In a prosthetic thumb this piece joins the palm's fork to the thumb's tip, and it has to limit both joints to 20 degrees open and 40 degrees closed from straight. Taking the palm's pin as datum, the tip's pin is 18 mm ahead; both are 4.9 mm pins in forks with 6.6 mm slots, lugs of 6.5 mm radius at the palm and 6 mm at the tip, and a flat slot end 6.05 mm from the pin. A 0.5 mm line on the palm side pulls up to 91 N, and a rubber band on the back opens each joint, hooked 3 mm behind the slot end at the palm and 5 mm beyond it at the tip; the yearly need is 12.

With 18 mm between pins, the lugs leave only 5.5 mm for a body. It is 4.4 mm long and 10 mm wide, 0.3 mm clear of the palm's lugs and 0.8 mm of the tip's, with a 6 mm tongue at both ends.

The tongues carry all four stops. On the back, each nose slopes by 20 degrees and lies flat on the slot end when the joint is fully open. On the palm side, a chin meets the same wall at 40 degrees closed. No separate stop pieces are needed.

It is printed in ABS on its flat back, with the layers along the load. The line rides on a 5 mm radius hub under each pin. The band tab toward the palm reaches 7 mm in from the joint face and the other 5 mm, so both bands are stretched over the same 10 mm.

CAD program (build123d, mm):

```python
"""Thumb link."""

from functools import cache
from math import cos, radians, sin, tan
from build123d import *

PLAY = 0.3
PIN_BORE = 5.2
FINGER_R = 6
TONGUE_W = 6
LUG_R = 6.5
SHOULDER = LUG_R + PLAY
LINK_W = 10
THUMB_LINK_L = 18
THUMB_OPEN, THUMB_SHUT = 20, 40  # each of its joints, from the straight pose
TENDON_BORE = 2
TENDON_HUB = 5
TENDON_FLOOR, LIP_Y, LIP_R = 4.6, 8.6, 4  # the floor of a link's channel ends in round lips, which the line follows as a joint closes
TAB_W, TAB_REACH, BAND_GROOVE_W, BAND_FLOOR = 1.8, 5, 4, 4
BAND_H = 1
THUMB_BAND_SHIFT = 2  # the band at the palm lies so far toward the link, as the palm's own tab is short
LOW = (Align.CENTER, Align.CENTER, Align.MIN)


def bores(starts, along, d, length, mode=Mode.SUBTRACT):
    """Round holes, or bosses, from each of the points, in the piece that is being built."""
    with Locations(*[Plane(p, z_dir=along) for p in starts]):
        Cylinder(d / 2, length, align=LOW, mode=mode)


@cache
def band_seat(reach=TAB_REACH):
    """The U-shaped groove round a hooked tab. It opens at Y = 0, on the face of a joint."""
    with BuildPart() as seat:
        with BuildSketch(Plane.XY.offset(BAND_FLOOR)):
            with Locations((0, reach + 1.6)):
                SlotOverall(reach + 4.6, BAND_GROOVE_W, rotation=90, align=(Align.MAX, Align.CENTER))
        extrude(amount=3.2)
        for z, height, end in ((BAND_FLOOR, FINGER_R - BAND_FLOOR, reach), (BAND_FLOOR + BAND_H + 0.2, 0.8, reach + 0.5)):
            with BuildSketch(Plane.XY.offset(z)):
                with Locations((0, (end + 0.8) / 2)):
                    SlotOverall(end - 0.8, TAB_W, rotation=90)
            extrude(amount=height, mode=Mode.SUBTRACT)
    return seat.part


length = THUMB_LINK_L
back = THUMB_OPEN
root_tab = TAB_REACH + THUMB_BAND_SHIFT
shut = THUMB_SHUT

under = FINGER_R - PLAY
nose = lambda z: FINGER_R / cos(radians(back)) - z * tan(radians(back))
with BuildPart() as part:
    with BuildSketch(Plane.YZ):
        with BuildLine():
            low = 2 + FINGER_R * sin(radians(back))
            Polyline((-under, 0), (-nose(low), low), (-nose(FINGER_R), FINGER_R), (length + nose(FINGER_R), FINGER_R), (length + nose(low), low), (length + under, 0))
            RadiusArc((length + under, 0), (length, -under), under)
            Line((length, -under), (0, -under))
            RadiusArc((0, -under), (-under, 0), under)
        make_face()
        if shut:
            drop = FINGER_R * tan(radians(90 - shut) / 2)
            chin = [Vector(*p).rotate(Axis.Z, -shut) for p in ((0, 0), (under - 0.5, 2), (FINGER_R, -0.5), (FINGER_R, -drop))] + [Vector(0, -FINGER_R)]
            Polygon(*[(length + p.X, p.Y) for p in chin[::-1]], align=None)
            Polygon(*[(-p.X, p.Y) for p in chin], align=None)
            with Locations((0, -FINGER_R)):
                Rectangle(length, FINGER_R, align=Align.MIN)
    extrude(amount=TONGUE_W / 2, both=True)
    with BuildSketch(Plane.XZ.offset(-SHOULDER)) as body:
        Rectangle(LINK_W, 2 * FINGER_R)
        fillet(body.vertices().group_by(Axis.Y)[0], 2)
        chamfer(body.vertices().group_by(Axis.Y)[-1], 1)
    extrude(amount=2 * SHOULDER - length)
    bores([(-TONGUE_W / 2, y, 0) for y in (0, length)], (1, 0, 0), PIN_BORE, TONGUE_W)
    mouths = part.edges().filter_by(GeomType.CIRCLE).filter_by(lambda e: abs(e.radius - PIN_BORE / 2) < 0.01)
    chamfer(mouths, 0.3)
    add([Pos(0, -FINGER_R) * band_seat(root_tab), Pos(0, length + FINGER_R) * Rot(0, 0, 180) * band_seat()], mode=Mode.SUBTRACT)
    # The tendon runs round a hub under each pin, and between them over a floor with round lips
    with BuildSketch(Plane.YZ):
        with Locations((length / 2, -1)):
            Rectangle(length + 2 * FINGER_R + 2, FINGER_R, align=(Align.CENTER, Align.MAX))
            Rectangle(length, TENDON_FLOOR - TENDON_BORE - 1, align=(Align.CENTER, Align.MAX), mode=Mode.SUBTRACT)
        with Locations((0, 0), (length, 0)):
            Circle(TENDON_HUB, mode=Mode.SUBTRACT)
        with Locations((length / 2, -TENDON_FLOOR - LIP_R)):
            SlotCenterToCenter(length - 2 * LIP_Y, 2 * LIP_R, mode=Mode.SUBTRACT)
    extrude(amount=TENDON_BORE / 2 + 0.05, both=True, mode=Mode.SUBTRACT)

result = part.part
```
